- Fixed core of a lathe tool post. Toothed toolholders lock onto it in 40 directions. Heights are from the lathe's slide, on which it stands.
- Holder: 40 teeth, 61 mm over the tips, 1.4 mm deep, 30° flanks. Its M5 height screw lands at height 45, 26 mm from the axis.
- Two clamping jaws, at heights 4 to 42, each press on the tooth tips with up to 17 kN, in any direction. A 3 mm pin in each, at height 22.5 and reaching in to about 27.4 mm from the axis, must be guided all round.
- A disc of 29.95 mm diameter sits inside with its underside at height 40 and brings down 20 kN from a stud of up to 16 mm.
- A turning cover's edge hangs to height 42.3, with an inner radius of 28.2 mm at the front.
- Two 5.56 mm dowels in the slide, on a 42 mm circle at 90° and 288°.
- Chips and coolant; 3,000 a year.

Teeth that locate holders and also carry 17 kN on their tips must be hard. I use 100Cr6, which hardens deep enough to grind foot, recess and flanks afterwards. The blank is turned and the teeth are hobbed. For the hob to run out, the 57 mm foot and the 55.6 mm hub both lie below the 58.2 mm root circle; the hub also clears the cover's edge by 0.4 mm.

A tooth tip is about 1.6 mm wide and touches the jaw over some 33 mm, so two tips carry 17,000 / 106 = 160 N/mm².

The pins run in a groove 3.4 mm wide, cut to 54 mm diameter. The disc sits in a 30 mm recess, 5 mm deep, above a 20 mm bore that clears every stud. The dowel holes are 5.6 mm for the lowest 12 mm and 6.8 mm above, so only a short length is reamed. That leaves 2.6 mm of wall to the groove.

CAD program (FreeCAD, mm):

```python
"""Body."""

from math import radians, tan
import FreeCAD as App
import Part
from FreeCAD import Vector

BODY_D, BODY_H = 61, 45
TEETH, ROOT_D, ROOT_W, ROOT_FILLET, FLANK_ANGLE = 40, 58.2, 1.6, 0.4, 30  # takes the toolholder's toothed back
FOOT_D, FOOT_H = 57, 0.5
HUB_D, HUB_Z, HUB_EDGE = 55.6, 42, 0.3  # its ground top carries the holder's height screw
TOOTH_BEVEL = 1
GROOVE_Z, GROOVE_W = 22.5, 3.4
GROOVE_D, GROOVE_FILLET = 54, 0.5
BORE_D, RECESS_D, RECESS_Z = 20, 30, 40
DOWEL_CIRCLE, DOWEL_ANGLES = 42, (90, 288)  # dowels in the top slide take the torque of heavy cuts
Z = Vector(0, 0, 1)
DOWELS = [App.Rotation(Z, a).multVec(Vector(DOWEL_CIRCLE / 2, 0, 0)) for a in DOWEL_ANGLES]
DOWEL_D, DOWEL_H, DOWEL_CLEAR_D = 5.6, 12, 6.8  # reamed over the lowest 12 mm; a 7/32 in dowel slips in
EDGE = 0.5

tip, foot, hub, root = BODY_D / 2, FOOT_D / 2, HUB_D / 2, ROOT_D / 2
depth = BODY_D - ROOT_D
mouth = ROOT_W / 2 + depth * tan(radians(FLANK_ANGLE))

# one tooth gap, opening along +x
points = [(root, -ROOT_W / 2), (root + depth, -mouth), (root + depth, mouth), (root, ROOT_W / 2)]
points = [Vector(x, y, 0) for x, y in points]
gap = Part.Face(Part.makePolygon(points + points[:1])).extrude(Vector(0, 0, BODY_H))
gap = gap.makeFillet(ROOT_FILLET, [e for e in gap.Edges
                                   if abs(e.CenterOfMass.x - root) < 1e-3 and abs(e.Length - BODY_H) < 1e-3])

# turned body
points = [(BORE_D / 2, 0), (foot, 0), (foot, FOOT_H), (tip, FOOT_H + TOOTH_BEVEL),
          (tip, HUB_Z - TOOTH_BEVEL), (hub, HUB_Z), (hub, BODY_H - HUB_EDGE), (hub - HUB_EDGE, BODY_H),
          (RECESS_D / 2 + EDGE, BODY_H), (RECESS_D / 2, BODY_H - EDGE),
          (RECESS_D / 2, RECESS_Z), (BORE_D / 2, RECESS_Z)]
points = [Vector(x, 0, z) for x, z in points]
body = Part.Face(Part.makePolygon(points + points[:1])).revolve(Vector(0, 0, 0), Z, 360)

# groove around the teeth, with rounded corners at its floor
base = Vector(0, 0, GROOVE_Z - GROOVE_W / 2)
groove = Part.makeCylinder(tip + 1, GROOVE_W, base).cut(Part.makeCylinder(GROOVE_D / 2, GROOVE_W, base))
groove = groove.makeFillet(GROOVE_FILLET, [e for e in groove.Edges
                                           if type(e.Curve) is Part.Circle and e.Curve.Radius < tip])
body = body.cut(groove)

body = body.cut([gap.rotated(Vector(0, 0, 0), Z, i * 360 / TEETH) for i in range(TEETH)])

for p in DOWELS:
    body = body.cut(Part.makeCylinder(DOWEL_D / 2, BODY_H, p))
    body = body.cut(Part.makeCylinder(DOWEL_CLEAR_D / 2, BODY_H - DOWEL_H, p + Vector(0, 0, DOWEL_H)))

result = body
Part.show(result)
```
